A generator set of 5 t hangs from one crane hook by two of these lugs, with slings at 45 degrees, so each lug sees 5,000 × 9.81 / 2 = 24.5 kN upward and as much inward across the set; the set hangs about 5 degrees out of level, which adds 24.5 × 0.09 = 2.2 kN lengthwise. Each stands on a steel box beam, 100 × 100 mm with 6 mm walls, that lies across the set and may be slotted for it. Measured from the beam's top, the lug passes a rain gutter's floor at 15 mm through an opening 104 mm across the set and 19 mm along it, a rubber seal round it reaches up to 22.5 mm, and the shackle has to clear that seal while the lug stays below the roof's ridge at 150 mm; outdoor use, 300 a year.

The large sideways pull runs across the set, so the lug is a flat plate that stands in that direction and takes it on edge. It is 100 mm wide and 15 mm thick, which passes the gutter's opening with 2 mm to spare on each side.

The eye's centre is 75 mm above the beam. Its 45 mm hole then starts 30 mm above the seal, and the rounded top ends at 125 mm, under the ridge.

At the root, bending and pull give 24,500 × 75 / 25,000 + 24,500 / 1,500 = 90 MPa. The tilt adds 2,200 × 75 / 3,750 = 44 MPa. Together that is 134 MPa, against 235 MPa yield for S235. Beside the hole, 34,600 / (2 × 27.5 × 15) = 42 MPa.

The plate goes right through the beam and 10 mm beyond, so it can be welded to both walls. They share the bending as a couple, and the top wall isn't twisted alone. Laser cutting gives the whole outline, eye included.

The model, in CadQuery:

```python
"""Lifting lug."""

import cadquery as cq

BEAM = 100
LUG_W = 100
LUG_T = 15
LUG_EYE = 75
LUG_TAIL = 10

result = (
    cq.Workplane("XY")
    .moveTo(-LUG_W / 2, -BEAM - LUG_TAIL)
    .lineTo(LUG_W / 2, -BEAM - LUG_TAIL)
    .lineTo(LUG_W / 2, LUG_EYE)
    .threePointArc((0, LUG_EYE + LUG_W / 2), (-LUG_W / 2, LUG_EYE))
    .close()
    .moveTo(0, LUG_EYE)
    .circle(22.5)
    .extrude(LUG_T)
)
```
